Needed: a dark window for the front of a delivery robot, 1,500 a year. A depth camera behind it must see out in infrared, and guests must not see in. Datum: robot's axis, y forward, z from the floor.

- It fills a U-shaped dip in a 4 mm white shell of inner radius 204. Seen from the side, the dip's edge runs through (y, z) = (125, 881), (157, 846), (180, 796), (204, 741). It may be bonded to the shell's inside.
- Above it the cap's hem rises from z = 882 at y = 85 to 907 at y = 204. The cap's wall has radius 204 at z = 790 and 202.2 at z = 890, and the window should continue it.
- The camera's front lies at y = 182, z = 820. It looks 40 degrees down, with a field of 91 x 66 degrees.
- Hands push it with up to 50 N. It is wiped daily.

The camera decides the material: a tinted PC grade that looks black but passes infrared, and that takes a knock. It is moulded, because a curved window without ribs or bosses in the view suits a plain two-part mould. The wall is an even 2.5 mm, so it does not bend the view like a lens.

The outer face continues the cap's leaning wall and meets its hem with a 0.3 mm gap. Below z = 790 it runs straight down at radius 204, against the shell's inner face.

The hidden edge lies well outside the dip. At the bottom it reaches z = 727, so 14 mm laps behind the shell for the adhesive; at the sides the lap is wider. The sides end about 82 mm ahead of the axis. There the surface still leans some 24 degrees to the forward pull of the mould, so it releases easily.

The part in CadQuery (millimetres):

```python
"""Visor. The dark window in the sensor shell's dip, which the front camera looks through."""

import cadquery as cq

BEHIND = (0, -1, 0)
LEFT = (-1, 0, 0)
FAR = 300  # reach of a cut that goes right through
GAP = 0.6
SILL_Z = 622
CAP_WALL = [(204, 790), (202.2, 890), (195.5, 990)]  # r, z: the cap's wall leans in toward the top
CAP_HEM = [(-220, 822), (-135, 822), (-90, 846), (220, 910)]  # y, z of its lower edge
VISOR_T, VISOR_EDGE = 2.5, [(60, 980), (86, 866), (145, 825), (182, 727)]  # hidden edge


def hem_outline(lift=0.0):
    """From the side: all that lies under the cap's lower edge."""
    hem = [(y, z + lift) for y, z in CAP_HEM[::-1]]
    return cq.Workplane("YZ").polyline([(CAP_HEM[0][0], SILL_Z), (CAP_HEM[-1][0], SILL_Z), *hem]).close()


def visor_drum(inset):
    points = [(r - inset, z) for r, z in CAP_WALL]
    return (
        cq.Workplane(cq.Plane((0, 0, 0), BEHIND, LEFT))
        .moveTo(*points[0])
        .spline(points[1:], includeCurrent=True)
        .lineTo(0, points[-1][1])
        .lineTo(0, SILL_Z)
        .lineTo(points[0][0], SILL_Z)
        .close()
        .revolve(360, (0, 0), (0, 1))
    )


window = (
    cq.Workplane("YZ")
    .polyline([*VISOR_EDGE, (FAR, VISOR_EDGE[-1][1]), (FAR, VISOR_EDGE[0][1])])
    .close()
    .extrude(FAR, both=True)
)

visor = (
    visor_drum(0)
    .cut(visor_drum(VISOR_T))
    .intersect(hem_outline(-GAP / 2).extrude(FAR, both=True))
    .intersect(window)
)

result = visor
```
